Infusion bags on an emergency cart hang from a plastic hub with four hooks. We need the upright that carries the hub and slides up and down; 3,000 a year. Heights are from the floor.

A fixed guide tube, 16.8 mm inside, begins at 880 mm. Above it a nylon collet with a 16 mm bore grips between 1,009 and 1,033 mm. Below the guide the upright runs down inside a hollow column, with 12 mm free round the axis, to a plate at 151 mm.

The hub is 65 mm high and takes the upright 55 mm deep. An M3 screw crosses it 45 mm above its lower face. That face must travel from 1,039 mm to at least 1,500 mm. A 3 mm pin through the foot, 20 mm long, has to stop against the guide tube so that the upright can't be pulled out.

It carries four bags of 2 kg. People also steer the cart by it, with 50 N at the hub.

Steering is the hard case. With the hub fully raised, 50 N acts about 580 mm above the collet and gives 29 N m. A 16 x 2 mm stainless 304 tube has a section modulus of 275 mm³ and sees 106 MPa, half its yield. A 1 mm wall would see 175 MPa, too near yield for a part that gets knocked.

The 2 mm wall also carries the hub's M3 thread, which runs through both sides of the tube. That is still a short thread, so the screw must not be overtightened.

The tube is 760 mm long. Raised until the foot pin meets the guide, it holds the hub's lower face at about 1,573 mm, with some 165 mm of tube still between the foot and the top of the collet. Lowered, its foot is at 334 mm, well clear of the plate.

Both cross holes lie 10 mm from an end. Sawn stock tube and two drilled holes, one of them tapped, keep it cheap.

CAD program (FreeCAD, mm):

```python
"""Pole, with its foot at z = 0. POLE_TOP and HUB_Z are heights from the floor with the pole partly raised; only their difference counts here."""

import FreeCAD as App
import Part
from FreeCAD import Vector

POLE_D = 16
POLE_TOP = 1424
POLE_L = 760
POLE_WALL = 2
STOP_PIN_Z = 10
HUB_Z = 1369
HUB_SCREW_Z = 45

cross_holes = [
    Part.makeCylinder(3 / 2, 2 * POLE_D, Vector(0, -POLE_D, z), Vector(0, 1, 0))
    for z in (
        STOP_PIN_Z,
        POLE_L - POLE_TOP + HUB_Z + HUB_SCREW_Z,  # M3, in both walls
    )
]

pole = Part.makeCylinder(POLE_D / 2, POLE_L)
pole = pole.cut(Part.makeCylinder(POLE_D / 2 - POLE_WALL, POLE_L))
for hole in cross_holes:
    pole = pole.cut(hole)

result = pole
Part.show(result)
```
